Damp and dust must be kept from the live pins where a plug meets its receptacle, in air from -20 to 100 °C. The part lies on a flat insulating face in an 18.6 mm bore, with four 2.39 mm pins passing through it on a 9 mm circle at 45° to the wide keyway; the plug's face comes to rest 1.6 mm above that insulating face, and its socket mouths are countersunk, about 4.6 mm wide and 1 mm deep. Each receptacle takes one, so the yearly number is 500.

Silicone stays soft over the whole temperature range, and compression moulding forms every feature at once.

The base is a disc 18.3 mm across and 1.6 mm thick, which fills the space up to the plug's face. It drops into the bore with clearance. A rounded rib at half height reaches 19.1 mm, so it is squeezed by 0.25 mm all round and closes the gap to the metal.

The holes are 1.9 mm and stretch by about a quarter over the 2.39 mm pins, so each grips its pin.

Round each pin stands a conical collar, 4.6 mm at its foot, 3.3 mm at its tip and 1 mm high. The collars enter the countersunk socket mouths as the plug is drawn home, and so seal each contact from its neighbours. The mould's flash line belongs on the back edge, away from them.

CAD program (CadQuery, mm):

```python
"""Seal. Z = 0 is its front face, toward the plug; the insulating face is at Z = -1.6. The wide keyway is toward +X."""

import cadquery as cq

SEAL_D, SEAL_T, SEAL_HOLE = 18.3, 1.6, 1.9  # its holes stretch over the pins
RIB_D, RIB_R = 19.1, 0.6  # squeezed into the barrel's bore
CONE_FOOT, CONE_TIP, CONE_H = 4.6, 3.3, 1  # they seat in the plug's chamfers
PINS, PIN_CIRCLE, PIN_ANGLE = 4, 9, 45

rib = (
    cq.Workplane("XZ")
    .moveTo(RIB_D / 2 - RIB_R, -SEAL_T / 2)
    .circle(RIB_R)
    .revolve(360, (0, 0, 0), (0, 1, 0))
)

cone = cq.Solid.makeCone(CONE_FOOT / 2, CONE_TIP / 2, CONE_H)
cones = (
    cq.Workplane("XY")
    .polarArray(PIN_CIRCLE / 2, PIN_ANGLE, 360, PINS)
    .eachpoint(lambda loc: cone.moved(loc))
)

seal = (
    cq.Workplane("XY")
    .circle(SEAL_D / 2)
    .extrude(-SEAL_T)
    .union(rib)
    .union(cones)
    .copyWorkplane(cq.Workplane("XY", origin=(0, 0, CONE_H)))
    .polarArray(PIN_CIRCLE / 2, PIN_ANGLE, 360, PINS)
    .hole(SEAL_HOLE)
)

result = seal
```
